Please design the small roller that carries the drawout rails of a 45 kg circuit breaker. Twelve go into each cradle, so 24,000 a year.

A roller turns on a hardened 4 mm pin, fixed across a window in a guide. The window is 16 mm long and 5.6 mm wide along the pin. The rail is a plain structural steel strip, 5 mm thick, on edge; that edge has to run 6 mm from the pin's axis.

The worst load comes with the breaker drawn right out: its weight hangs ahead of the front roller, and the next one holds the rail down. The front roller then carries about 0.75 kN. The breaker is drawn out a few times a year over 280 mm, at walking pace or slower. The pins are greased once, at assembly.

The rail's edge fixes the diameter at 12 mm, and the window allows 5.2 mm of width with 0.2 mm free at each side. What is left to settle is the surface.

Between its chamfers the roller has 4.6 mm of flat, so 0.75 kN is 163 N/mm. On steel with a 6 mm radius that gives a contact stress of about 990 MPa, too much for a soft roller, which would get flats where it stands loaded. So the roller is 16MnCr5, case hardened. The rail is softer and will bed in a little where it rests drawn out.

The bore is 4.1 mm, a loose running fit on the greased pin. Pressure there is 750/(4 x 5.2) = 36 MPa, which plain steel on steel stands at this slow, rare motion, so no bearing is needed. Outside and bore are turned and reamed from bar in one chucking, which keeps them true to each other. Chamfers of 0.3 mm keep the rims from cutting into the rail.

The part in CadQuery (millimetres):

```python
"""Guide roller."""

import cadquery as cq

GUIDE_ROLLER = (12, 5.2)
ROLLER_BORE = 4.1

# It runs greased on a hardened pin. Drawn right out, a rail lies on the first roller of its lower guide and under the second of its upper one.
diameter, wide = GUIDE_ROLLER
result = (
    cq.Workplane("YZ")
    .circle(diameter / 2)
    .circle(ROLLER_BORE / 2)
    .extrude(wide / 2, both=True)
    .edges("%CIRCLE")
    .edges(cq.selectors.RadiusNthSelector(-1))
    .chamfer(0.3)
)
```
